We need a lid for the control box on the chest of a walking exoskeleton. The box is 108 x 78 mm outside with R3 corners, and its opening is 103 x 73 mm. Measured from the middle of that opening, four hexagonal pillars, 5.5 mm across flats, stand at x = ±39, y = ±30.5. Their tops are level with the box's rim, and each has an M3 thread 6 mm deep. A circuit board lies 8 mm below the rim.

The lid keeps fingers and dust off the boards and comes off for service. It sees indoor use and the odd knock, no real load. Two a year.

Two lids a year don't pay for a mould, so this one is printed in PA12 powder, which is tough enough for knocks. The plate is 2.5 mm thick and follows the box's outline, with its upper edge chamfered by 0.8.

The pillars carry the screws, so the lid needs only four 3.4 mm holes; an M3 x 8 button screw then has 5.5 mm of thread. A lip 2 mm deep and 1.5 mm thick places the lid in the opening with 0.3 mm of play on each side. It passes the pillars by at least 1 mm and stays 6 mm above the board.

A framed field, 58 x 30 mm and 1 mm high, stands on the outer face.

The model, in build123d:

```python
"""Control lid."""

from build123d import *

CLEAR = {2: 2.4, 2.5: 2.9, 3: 3.4, 4: 4.5, 5: 5.5, 6: 6.6}
BOX_W = 108
BOX_H = 78
BOX_WALL = 2.5
POST_X, POST_Y = 39, 30.5
PANEL = (58, 30, -14)                          # the framed field on the lid: width, height, height above the middle


def grid(dx, dy, x=0, y=0):
    return [(x + i * dx / 2, y + j * dy / 2) for i in (-1, 1) for j in (-1, 1)]


def discs(points, d, z=0):
    with BuildSketch(Plane.XY.offset(z)) as sketch:
        with Locations(*points):
            Circle(d / 2)
    return sketch.sketch


def fields(points, w, h, r=0, z=0):
    with BuildSketch(Plane.XY.offset(z)) as sketch:
        with Locations(*points):
            RectangleRounded(w, h, r) if r else Rectangle(w, h)
    return sketch.sketch


CUT = Mode.SUBTRACT
POSTS = grid(2 * POST_X, 2 * POST_Y)

w, h, y = PANEL
with BuildPart() as lid:
    extrude(fields([(0, 0)], BOX_W, BOX_H, 3), BOX_WALL)
    chamfer(lid.edges().group_by(Axis.Z)[-1], 0.8)
    lip = BOX_W - 2 * BOX_WALL - 0.6, BOX_H - 2 * BOX_WALL - 0.6
    extrude(fields([(0, 0)], *lip, 1), -2)
    extrude(fields([(0, 0)], lip[0] - 3, lip[1] - 3), -2, mode=CUT)
    extrude(fields([(0, y)], w, h, 2, BOX_WALL), 1)
    extrude(fields([(0, y)], w - 10, h - 8, 1, BOX_WALL - 0.6), 2, mode=CUT)
    extrude(discs(POSTS, CLEAR[3]), BOX_WALL, mode=CUT)

result = lid.part
```
